Where one housing of a robot joint turns against the next, a 1.8 mm gap must be closed against dust and splashes without grease and without noticeable drag. Round the joint's axis, a flange 136.9 mm across passes through the gap; on the still side lies a soft foam ring from 68.8 to 73.8 mm radius, 1.5 mm thick when free and meant to be squeezed to 1 mm, and on the turning side a painted aluminium edge whose flat runs from 71.9 to 73.9 mm, notched at one place out to 73 mm. The housing turns at up to 120°/s, in either direction, and the yearly need is 10,000.

Foam cannot rub on a turning edge for long, so this part is a thin, slippery face between the two. PTFE runs dry with low friction, and at 2.09 rad/s × 73.9 mm = 155 mm/s it stays cool.

Thickness follows from the gap: 1.8 mm less 1 mm of squeezed foam leaves 0.8 mm. At that thickness the ring twists easily, so it lies as the foam pushes it. Foam that starts at 68.8 mm pushes too far in: its middle is at (68.8 + 73.8) / 2 = 71.3 mm radius, 0.6 mm inside the flat that the ring rests on. The ring therefore tips over the flat's inner edge and stands roughly 0.1 to 0.2 mm off the strip outside the notch, which leaves a slit there for dust and water. The foam's designer is asked to enlarge its inner radius from 68.8 to 71 mm and to leave the outer one at 73.8 mm. Its middle is then at 72.4 mm, under the flat, and it holds the ring against the edge all round.

The bore is 137.2 mm, which centres the ring loosely on the flange with about 0.14 mm a side. Outside it is 148 mm. It therefore covers the whole flat of the turning edge, including the narrow strip that remains outside the notch, where a smaller ring would leave an opening.

The ring is turned and parted off a PTFE tube. That needs no mould and wastes less than cutting rings of this width from sheet.

CAD program (FreeCAD, mm):

```python
"""Large slide ring."""

import FreeCAD as App
import Part
from FreeCAD import Vector

SLIDE_RING = 0.8

r = 74.5  # barrel
rim = 4  # wall under the band

seat_r = r - 2
port_r = seat_r - rim


def make_slide_ring():
    outer = Part.makeCylinder(r - 0.5, SLIDE_RING)  # covers the whole land outside the groove of the encoder's lead
    inner = Part.makeCylinder(port_r + 0.1, SLIDE_RING + 2, Vector(0, 0, -1))
    return outer.cut(inner)


result = make_slide_ring()
Part.show(result)
```
